- Turns a piston's 12 mm stroke into radial travel of three gripper jaws, 120° apart, both ways.
- Datum: underside, on the centre line; up is towards the piston.
- Each jaw has a T-slot that leans outward going up, 35° to the centre line. Square to the slope, its ground throat is 5.43 wide and 2.98 deep, its milled head 10.4 wide and 3.62 high. The slot's floor meets the datum plane at radius 20.0. The throat's edges have 0.9 mm chamfers.
- The piston seats at height 27.5 on a 14 H7 pilot, with an M5 bolt and a 1.5 mm pin at radius 5, in line with a jaw. A static O-ring in the pilot seals on the stem at height 25.
- A 14 mm rod seal runs between heights 9 and 21, in a 14.3 gland.
- Room below the gland: 6.5 high, 21.4 across at the middle, with a slot 11.5 wide towards each jaw that ends at radius 27.75.
- At 8 bar: 1,576 N closing, 1,699 N opening. On the smallest part only 4.5 mm of height is engaged.
- Greased, 5 to 80 °C; 500 a year.

Small faces slide under load here, so the part is 16MnCr5: turned, milled, case hardened and ground.

Three arms on a 20 mm hub end in T-hooks, 10 mm wide and 3.5 mm thick, on 5.4 mm webs. Web and throat are both ground and have 0.015 mm a side. The hook has 0.06 mm a side, because the head of its slot is only milled.

Closing puts 1,576 / 3 / sin 35° = 916 N on each hook, 458 N a flange. With 5.5 mm of slope engaged, bending is 458 × 1.6 / 11.2 = 65 MPa, before edge loading. A 0.8 mm radius at the web's root eases the peak and clears the jaw's chamfer.

The head is 6 mm high, which leaves 0.5 mm under the gland. The 13.98 mm stem is ground for the seal, and its wheel run-out ends at 7 mm, short of the seal's track. The stem's end has a lead-in for the seals, an M5 thread and a pin hole that fixes the wedge's angle to the piston.

The part in FreeCAD (millimetres):

```python
"""Wedge hook."""

import FreeCAD as App
import Part
from FreeCAD import Vector
from math import asin, cos, degrees, radians, sin, sqrt, tan

THIRDS = (0, 120, 240)
BORE_FLOOR = 21.5
ROD_D = 14
STROKE = 12
SHORT_OF_CLOSED = 3.6  # how far the piston stands from its closed end when the jaw's slot lies at JAW_SLOT_AT
PILOT_FLOOR = 7
BOLT = 5
BOLT_THREAD_DEPTH = 9.5
PIN_D = 1.5
PIN_L = 8
PIN_R = 5
PIN_PROUD = 1.2
PIN_END_ROOM = 0.4
SLOPE = 35  # to the centre line
RATIO = tan(radians(SLOPE))  # jaw travel for 1 mm of the piston
WEDGE_H, WEDGE_HUB_D, WEDGE_ROOT = 6, 20, 2.3
WEDGE_LOW = 1  # its underside when the jaws are open, over the housing's lower face; BORE_FLOOR and WEDGE_Z count from there too
HOOK_W, HOOK_T, WEB_W, HOOK_GROOVE = 10, 3.5, 5.4, 4.5
WEB_ROOT = 0.8  # between web and closing face, where the hook is bent at every grip
HOOK_PLAY = 0.06
HOOK_TRIM = 1.5  # off each hook's point: it finds its slot with the jaw 0.8 off either way
STEM_D = ROD_D - 0.02
STEM_LEAD_D, STEM_LEAD = 13.25, 0.6  # 30 degrees, for the seals
STEM_RELIEF_D, STEM_RELIEF_W, STEM_RAMP = 13.6, 0.6, 0.4  # run-out for the grinding wheel; it stays short of the rod seal
WEDGE_L = BORE_FLOOR + PILOT_FLOOR - WEDGE_LOW
TO_OPEN = STROKE - SHORT_OF_CLOSED
WEDGE_Z = WEDGE_LOW + TO_OPEN
JAW_SLOT_AT = 11
HOOK_AT = JAW_SLOT_AT - HOOK_PLAY + WEDGE_Z * sin(radians(SLOPE))  # square to the slope: the hook's outer face
HOOK_END = HOOK_AT / cos(radians(SLOPE)) + WEDGE_H * RATIO - HOOK_TRIM
CORE = {2.5: 2.05, 3: 2.5, 5: 4.2, 6: 5, 7: 6, 8: 7}  # tapping drills
RUN_OUT = {2.5: 0.8, 3: 1, 5: 1.3}  # drilled past the thread
POINT = 140  # carbide drills


def polar(radius, angle, across=0):
    """The point at that radius and angle, moved across to the left."""
    c, s = cos(radians(angle)), sin(radians(angle))
    return Vector(radius * c - across * s, radius * s + across * c, 0)


def sloping(angle=0):
    """The section of hook and slot: x square to the slope and outward, y across, z up the slope."""
    turn = App.Rotation(Vector(0, 0, 1), angle) * App.Rotation(Vector(0, 1, 0), SLOPE)
    return App.Placement(Vector(0, 0, 0), turn)


def revolved(corners):
    """The solid of a profile with corners (x, z), turned about the z axis."""
    points = [Vector(x, 0, z) for x, z in corners]
    face = Part.Face(Part.makePolygon(points + points[:1]))
    return face.revolve(Vector(0, 0, 0), Vector(0, 0, 1), 360)


def drilled(d, depth, thread=0, thread_depth=0):
    """The room of a hole that runs down from z = 0, with its thread and drill point."""
    side = [((thread or d) / 2, 0)]
    if thread:
        side += [(thread / 2, -thread_depth), (d / 2, -thread_depth)]
    tip = d / 2 / tan(radians(POINT / 2))
    return revolved([(0, 0), (0, -depth - tip), (d / 2, -depth), *reversed(side)])


def tapped(thread, depth):
    return drilled(CORE[thread], depth + RUN_OUT[thread], thread, depth)


def wedge_outline():
    """The hub with its three arms, seen along the stem."""
    hub, flank = WEDGE_HUB_D / 2, HOOK_W / 2
    # centre of the root's arc, which touches both hub and flank
    root_y = flank + WEDGE_ROOT
    root_x = sqrt((hub + WEDGE_ROOT) ** 2 - root_y ** 2)
    root_angle = degrees(asin(root_y / (hub + WEDGE_ROOT)))
    middle = radians(root_angle / 2 - 135)
    mid_x, mid_y = root_x + WEDGE_ROOT * cos(middle), root_y + WEDGE_ROOT * sin(middle)
    edges = []
    for angle in THIRDS:
        start, end = polar(hub, angle - root_angle), polar(hub, angle + root_angle)
        arm = [polar(root_x, angle, -flank), polar(HOOK_END, angle, -flank),
               polar(HOOK_END, angle, flank), polar(root_x, angle, flank)]
        edges.append(Part.Arc(start, polar(mid_x, angle, -mid_y), arm[0]).toShape())
        edges += Part.makePolygon(arm).Edges
        edges.append(Part.Arc(arm[-1], polar(mid_x, angle, mid_y), end).toShape())
        edges.append(Part.Arc(end, polar(hub, angle + 60), polar(hub, angle + 120 - root_angle)).toShape())
    return Part.Face(Part.Wire(edges))


wedge = wedge_outline().extrude(Vector(0, 0, WEDGE_H))

# the face that opens the jaw
slots = [Part.makeBox(WEDGE_H, 2 * HOOK_W, 2 * HOOK_END, Vector(HOOK_AT, -HOOK_W, 0))]
for side in (-1, 1):  # the two that close it, and the flanks of the web between them
    inner, outer, web = HOOK_AT - HOOK_T - HOOK_GROOVE, HOOK_AT - HOOK_T, side * WEB_W / 2
    groove = Part.makeBox(HOOK_GROOVE, HOOK_W - WEB_W / 2, 2 * HOOK_END, Vector(inner, min(web, side * HOOK_W), 0))
    corner = Vector(outer, web, HOOK_END)
    root = [e for e in groove.Edges if e.CenterOfMass.distanceToPoint(corner) < 0.01]
    slots.append(groove.makeFillet(WEB_ROOT, root))
for angle in THIRDS:
    for slot in slots:
        wedge = wedge.cut(slot.transformed(sloping(angle).toMatrix()))

stem, relief, ramp = STEM_D / 2, STEM_RELIEF_D / 2, WEDGE_H + STEM_RELIEF_W
wedge = wedge.fuse(revolved([
    (0, WEDGE_H), (relief, WEDGE_H), (relief, ramp), (stem, ramp + STEM_RAMP), (stem, WEDGE_L - STEM_LEAD),
    (STEM_LEAD_D / 2, WEDGE_L), (0, WEDGE_L)])).removeSplitter()
wedge = wedge.cut(tapped(BOLT, BOLT_THREAD_DEPTH).translated(Vector(0, 0, WEDGE_L)))
wedge = wedge.cut(drilled(PIN_D, PIN_L - PIN_PROUD + PIN_END_ROOM).translated(Vector(PIN_R, 0, WEDGE_L)))

result = wedge
Part.show(result)
```
